Two needle-thin temperature sensors stand in a gas stream at the end of a steel probe tube. One small piece must hold them parallel, close the tube against the gas and let their wires through. Datum: probe tip, heights upward on the tube's axis.

- Tube: bore 12.5 mm up to height 101.8, then 12 mm. Below height 78 the gas must flow freely past the sensors. At front and back the tube's wall is cut away up to about 87.
- Sensor sheaths: 1.8 mm outside, 1.2 mm inside, 2.3 mm either side of the axis. They come from below and end at height 84.5. Their joints must be gas-tight.
- Two wires of 0.55 mm leave each sheath at the top. Four wire splices, a bundle 4.3 mm across and 12 mm long, are bedded in cement above.
- Gas at 24 bar on test pushes up with 295 N; -40 to 200 °C.
- It stays in place for life; 3,000 a year.

I braze the sheaths in and weld the piece to the tube, so it is of 316L, whose low carbon keeps the joints from corroding. It is round with all its holes lengthwise, so it is turned and drilled from bar.

At 12.4 mm across it slides up the reamed bore. A 0.4 mm chamfer lands on the step at height 101.8 and sets the position without a gauge.

The lowest 8 mm are solid and take the gas load. Each sheath enters a 1.85 mm hole, 6.5 mm deep, and stands on its floor. The gap of 0.025 mm all round draws in the braze, and a countersink of 2.5 mm holds the filler. A 1.3 mm hole leads on for the two wires, 1.1 mm side by side.

Above lies a cup 9 mm wide and 16 mm deep. It takes the splices with their cement, so that no pull reaches the sensors' fine wires.

The part in build123d (millimetres):

```python
"""Carrier."""

from build123d import *

CARRIER_D, CARRIER_Z0 = 12.4, 78
CARRIER_Z1, CUP_D, CUP_Z = 102, 9, 86
SHEATH_X = 2.3
SHEATH_HOLE = 1.85
SHEATH_MOUTH = 2.5
SHEATH_SOCKET = 6.5
RTD_HOLE = 1.3
UP = (Align.CENTER, Align.CENTER, Align.MIN)
CUT = Mode.SUBTRACT

with BuildPart() as carrier:
    with Locations((0, 0, CARRIER_Z0)):
        Cylinder(CARRIER_D / 2, CARRIER_Z1 - CARRIER_Z0, align=UP)
    chamfer(carrier.edges().sort_by(Axis.Z)[-1], 0.4)
    with Locations((0, 0, CUP_Z)):
        Cylinder(CUP_D / 2, CARRIER_Z1 - CUP_Z, align=UP, mode=CUT)
    with Locations(Location((0, 0, CARRIER_Z0), (180, 0, 0))), PolarLocations(SHEATH_X, 2):
        CounterSinkHole(SHEATH_HOLE / 2, SHEATH_MOUTH / 2, SHEATH_SOCKET, 90)  # a sheath stands on its floor
        Hole(RTD_HOLE / 2)

result = carrier.part
```
